Floor of a benchtop vacuum drying oven, 1,200 a year. x/y run from the cabinet's left front corner, z from the bench.

Feet, M6, 15 high: 218/38, 50/410, 670/38, 670/410.
Face sheet: rear at y 2, returns to y 18.
Side covers: inside x 1 and 719, rear returns 18 wide.
Back cover: on y 455; 4.2 mm tapping screws, x 150, 360, 570, z 28.
Control panel: M5, x 28.5, 116.5, z 26.5.
Chamber beams, 40 wide: x 218, 642; bolts at y 90, 250, reached from below.
M4: partition 135/60, 135/210, 135/390; valve 77/240, 113/240, 77/262, 113/262; side covers 15/32, 705/32; heat sink 45/147, 45/223; terminals 75/125, 121/125; earth 40/345, 110/370, 105/35, 25/375, 80/395.
Supply board, M3: 17/25, 67/25, 17/105, 67/105.
Gussets: inside both sides. Inlet plate: inside the rear, x 35–105.

At 95 kg, with 115 N on the open door, the front feet bear 1,050 N. Wiped with alcohol.

Nearly everything in the oven is placed from this part, so I make it one sheet with all its holes cut in one laser program. It is 2 mm DC01, folded, and powder-coated once the frame is welded, which also protects the welds. All threads and the seats round the five earth studs must be masked first, because coat would clog the threads and could insulate the protective earth.

Rims 22 mm high on all four sides stiffen the floor. They also give upright faces to weld the face sheet, gussets and inlet plate to, and to screw the back cover on. The side rims start at y 20, 2 mm behind the face sheet's returns. The rear rim runs from x 20 to 700, which leaves 2 mm beside the side covers' returns.

The left front foot lies under a chamber beam, and the right front one only 28 mm from the other beam's middle, so the load has a short way through the sheet.

Under each chamber bolt a Ø20 hole lets a socket through. Most other holes take press-in nuts, studs and standoffs, because 2 mm of sheet holds too few turns of an M4 to M6 thread.

Both side cover studs stand at y 36, 4 mm behind the brief's y 32. At 15/32 the left one would be only 7.3 mm from the supply board's standoff at 17/25. They need about 9.3 mm, which is 7.2 from an M4 stud's middle to the nearest edge and half the standoff's 4.2 hole, or pressing in one can loosen the other. At y 36 they are 11.2 mm apart. I ask the side covers' designer to make the slots for these studs 4 mm longer, because the covers, which slide on from behind, would otherwise stop 4 mm short of their place.

The part in FreeCAD (millimetres):

```python
"""Base. The pan that carries chamber, partition, valve and power parts"""

import FreeCAD as App
import Part
from FreeCAD import Vector
from math import sqrt

WIDTH, DEPTH, TOP = 720, 455, 533
FOOT_H = 15
FOOT_X, FOOT_YS = 50, (38, DEPTH - 45)  # the front pair stands as far forward as the door hides it, against tipping
FEET = [(218, FOOT_YS[0]), (FOOT_X, FOOT_YS[1]), *[(WIDTH - FOOT_X, y) for y in FOOT_YS]]  # the first lies under the left beam
SHELL_T = 1
SHELL_FLANGE = 18
SKIRT = FOOT_H - SHELL_T
SKIRT_STUDS = [(x, 36) for x in (15, WIDTH - 15)]  # far enough back that the left one and the supply board's standoff can both be pressed in
BASE_T, BASE_RIM = 2, 22
SOCKET_HOLE = 20
FRAME_T, FRAME_RIM = 2, 18
BACK_SCREWS = [(x, z) for x in (150, WIDTH / 2, WIDTH - 150) for z in (FOOT_H + 13, TOP - 10)] + [(x, z) for x in (10, WIDTH - 10) for z in (60, 275, 490)]
EARTH_STUDS = [(40, 345), (110, 370), (105, 35), (25, 375), (80, 395)]  # for inlet, chamber, control panel, shell and back panel
PARTITION_X = 143
PARTITION_SCREWS = [(PARTITION_X - 8, y) for y in (60, 210, 390)]
MID_X = 430
BRACE_YS = (65, 225)
MOUNT_X = 212
MOUNT_REACH = 25
MOUNTS = [(MID_X + side * MOUNT_X, y + MOUNT_REACH) for y in BRACE_YS for side in (-1, 1)]
PANEL_X = (3, 142)
PANEL_MID = sum(PANEL_X) / 2
PANEL_SCREWS = [(PANEL_MID + side * 44, z) for z in (SKIRT + 12.5, TOP - 12.5) for side in (-1, 1)]
GAUGE_X = 95
VALVE_X = GAUGE_X
VALVE_Y = 297
VALVE_BAR = 32
VALVE_FACE = VALVE_BAR / 2
BRACKET_Y = VALVE_Y - VALVE_FACE
BRACKET_HOLES = [(x, y) for x in (-18, 18) for y in (-19, -41)]
BRACKET_SCREWS = [(VALVE_X + x, BRACKET_Y + y) for x, y in BRACKET_HOLES]
SUPPLY_AT = (42, 65)
SUPPLY_PITCH = (80, 50)
SINK_AT = (45, 185)
SINK_PITCH = 76
TERMINAL_AT, TERMINAL_PITCH = (98, 125), 46
SUPPLY_POSTS = [(SUPPLY_AT[0] + i * SUPPLY_PITCH[1] / 2, SUPPLY_AT[1] + k * SUPPLY_PITCH[0] / 2) for i in (-1, 1) for k in (-1, 1)]
SINK_STUDS = [(SINK_AT[0], SINK_AT[1] + side * SINK_PITCH / 2) for side in (-1, 1)]
TERMINAL_STUDS = [(TERMINAL_AT[0] + side * TERMINAL_PITCH / 2, TERMINAL_AT[1]) for side in (-1, 1)]
BAY_STUDS = SINK_STUDS + TERMINAL_STUDS
CLINCH = {4: (5.4, 7.9, 2), 5: (6.4, 8.7, 2), 6: (8.7, 11, 4)}
TAPPING_PILOT = 3.2
RIGHT = Vector(1, 0, 0)
LEFT = Vector(-1, 0, 0)
BACK = Vector(0, 1, 0)
FRONT = Vector(0, -1, 0)
UP = Vector(0, 0, 1)


def flange(start, end, inward, rise, height, t):
    """A square flange with its bend, along the outside corner from start to end of a sheet that lies inward."""
    def at(u, v):
        return start + inward * u + rise * v

    outer = 2 * t - 2 * t / sqrt(2)
    inner = 2 * t - t / sqrt(2)
    section = Part.Wire([
        Part.LineSegment(at(3 * t, 0), at(2 * t, 0)).toShape(),
        Part.Arc(at(2 * t, 0), at(outer, outer), at(0, 2 * t)).toShape(),
        Part.LineSegment(at(0, 2 * t), at(0, height)).toShape(),
        Part.LineSegment(at(0, height), at(t, height)).toShape(),
        Part.LineSegment(at(t, height), at(t, 2 * t)).toShape(),
        Part.Arc(at(t, 2 * t), at(inner, inner), at(2 * t, t)).toShape(),
        Part.LineSegment(at(2 * t, t), at(3 * t, t)).toShape(),
        Part.LineSegment(at(3 * t, t), at(3 * t, 0)).toShape(),
    ])
    return Part.Face(section).extrude(end - start)


left, right, bend = SHELL_T, WIDTH - SHELL_T, 2 * BASE_T
floor = Part.makeBox(right - left - 2 * bend, DEPTH - FRAME_T - 2 * bend, BASE_T, Vector(left + bend, FRAME_T + bend, FOOT_H))
rims = [
    flange(Vector(left + bend, FRAME_T, FOOT_H), Vector(right - bend, FRAME_T, FOOT_H), BACK, UP, BASE_RIM, BASE_T),
    flange(Vector(SHELL_FLANGE + 2, DEPTH, FOOT_H), Vector(WIDTH - SHELL_FLANGE - 2, DEPTH, FOOT_H), FRONT, UP, BASE_RIM, BASE_T),
]
for x, inward in ((left, RIGHT), (right, LEFT)):
    rims.append(flange(Vector(x, FRAME_RIM + 2, FOOT_H), Vector(x, DEPTH - bend, FOOT_H), inward, UP, BASE_RIM, BASE_T))
base = floor.multiFuse(rims).removeSplitter()

holes = [Part.makeCylinder(CLINCH[5][0] / 2, BASE_T, Vector(x, FRAME_T, z), BACK) for x, z in PANEL_SCREWS[:2]]
for points, diameter in (
    (FEET, CLINCH[6][0]),
    (MOUNTS, SOCKET_HOLE),
    (PARTITION_SCREWS + BRACKET_SCREWS, CLINCH[4][0]),
    (EARTH_STUDS + SKIRT_STUDS + BAY_STUDS, 4),
    (SUPPLY_POSTS, 4.2),
):
    holes += [Part.makeCylinder(diameter / 2, BASE_T, Vector(x, y, FOOT_H)) for x, y in points]
holes += [Part.makeCylinder(TAPPING_PILOT / 2, BASE_T, Vector(x, DEPTH, z), FRONT) for x, z in BACK_SCREWS]

result = base.cut(holes)
Part.show(result)
```
